- Carries one drive wheel of an 80 kg indoor robot, and brings it the torque of a reducer. 720 a year.
- Datum: the reducer's output face; distances run outward.
- Reducer carrier: bore 17 with keyway, from −19 to −1; key 5 × 5 × 16, middle at −9.
- Two 6203 bearings (17 × 40 × 12) at 3.5 to 15.5 and 25.5 to 37.5. Their inner rings sit tight.
- A spacer sleeve, 10 long, follows each bearing.
- Wheel hub: bore 17, from 47.5 to 69.5; key 5 × 5 × 16, middle at 58. An M6 screw with a 25 mm washer holds it.
- Torque: 13 N m rated, 30 N m at peak.
- At 49, the tyre brings up to 210 N upward and 300 N lengthways.

Everything on this shaft has a 17 mm bore, so one diameter runs nearly from end to end. The only shoulder is a 22 mm collar from 0 to 3.5. Against it the end screw clamps bearing, sleeve, bearing, sleeve and hub in one stack. The shaft stops at 69, half a millimetre short of the hub's face, so the washer presses on the hub and not on the shaft.

C45 is turned on a centre and the two keyways are milled. The bearing seats are ground to 17.008 mm for a tight fit, while the reducer's end is 16.98 mm, to slide in.

The weakest section is at a keyway. Taken as a 14 mm round, it sees 16 × 30,000 / (π × 14³) = 56 MPa in shear at peak torque. Bending at the outer bearing is 366 N × 17.5 mm / 482 mm³ = 13 MPa. The M6 thread is 14 mm deep.

CAD program (build123d, mm):

```python
"""Axle. It lies along z, which runs outward; the reducer's output face is at z = 146."""

from build123d import *

ARM_AT = 146
PILOT_L = 3
WHEEL_BEARING = (17, 40, 12, 24.4)
SLEEVE_D = 22
SLEEVE_L = 10
PILOT_GAP = 0.5
WHEEL_BEARING_AT = [ARM_AT + PILOT_L + PILOT_GAP + k * (WHEEL_BEARING[2] + SLEEVE_L) for k in (0, 1)]
SEAL_AT = WHEEL_BEARING_AT[1] + WHEEL_BEARING[2]
HUB_AT = SEAL_AT + SLEEVE_L
HUB_L = 22
AXLE_ENDS, AXLE_KEY_AT = (127.5, HUB_AT + HUB_L - 0.5), (137, 204)
AXLE_KEY = (5, 16, 3)
SEAT_FIT = 0.008
DOWN = (Align.CENTER, Align.CENTER, Align.MAX)
CUT = Mode.SUBTRACT
X = Vector(1, 0, 0)
Z = Vector(0, 0, 1)
PITCH = {3: 0.5, 4: 0.7, 5: 0.8, 6: 1, 10: 1.5, 12: 1.75, 20: 1.5}
TAP_DRILL = {3: 2.5, 4: 3.3, 5: 4.2, 6: 5, 12: 10.2, 20: 18.5}


def at(origin, z=Z, x=None):
    return Plane(origin, x_dir=x, z_dir=z).location


def along(*stations):
    return [Pos(0, 0, z) for z in stations]


def tapped(places, m, depth):
    """Blind threads, with the tap drill running two pitches deeper."""
    with Locations(*places):
        Cylinder(m / 2, depth, align=DOWN, mode=CUT)
        Cylinder(TAP_DRILL[m] / 2, depth + 2 * PITCH[m], align=DOWN, mode=CUT)


def shape(corners, plane=Plane.XY, cut=None):
    """A polygon on a plane. A corner (u, v, size) is rounded, or broken if cut is chamfer."""
    with BuildSketch(plane) as sketch:
        Polygon(*[corner[:2] for corner in corners], align=None)
        for u, v, size in (corner for corner in corners if len(corner) > 2):
            (cut or fillet)(sketch.vertices().sort_by_distance((u, v, 0))[0], size)
    return sketch.sketch


def turned(corners, mode=Mode.ADD):
    """Revolves a half section of (diameter, z) or (diameter, z, chamfer) about z."""
    revolve(shape([(d / 2, *rest) for d, *rest in corners], Plane.XZ, chamfer), Axis.Z, mode=mode)


def key_seats(d, key, stations):
    return [at((d / 2 - key[2], 0, z), X, Z) for z in stations]


def keyways(d, key, stations):
    for place in key_seats(d, key, stations):
        with BuildSketch(place) as seat:
            SlotOverall(key[1], key[0])
        extrude(seat.sketch, d, dir=X, mode=CUT)


d, (inner, outer) = WHEEL_BEARING[0], AXLE_ENDS
with BuildPart() as axle:
    turned([(0, inner), (d - 0.02, inner, 0.5), (d - 0.02, ARM_AT), (SLEEVE_D, ARM_AT), (SLEEVE_D, WHEEL_BEARING_AT[0]), (d + SEAT_FIT, WHEEL_BEARING_AT[0]), (d + SEAT_FIT, outer, 0.5), (0, outer)])
    keyways(d, AXLE_KEY, AXLE_KEY_AT)
    tapped(along(outer), 6, 14)

result = axle.part
```
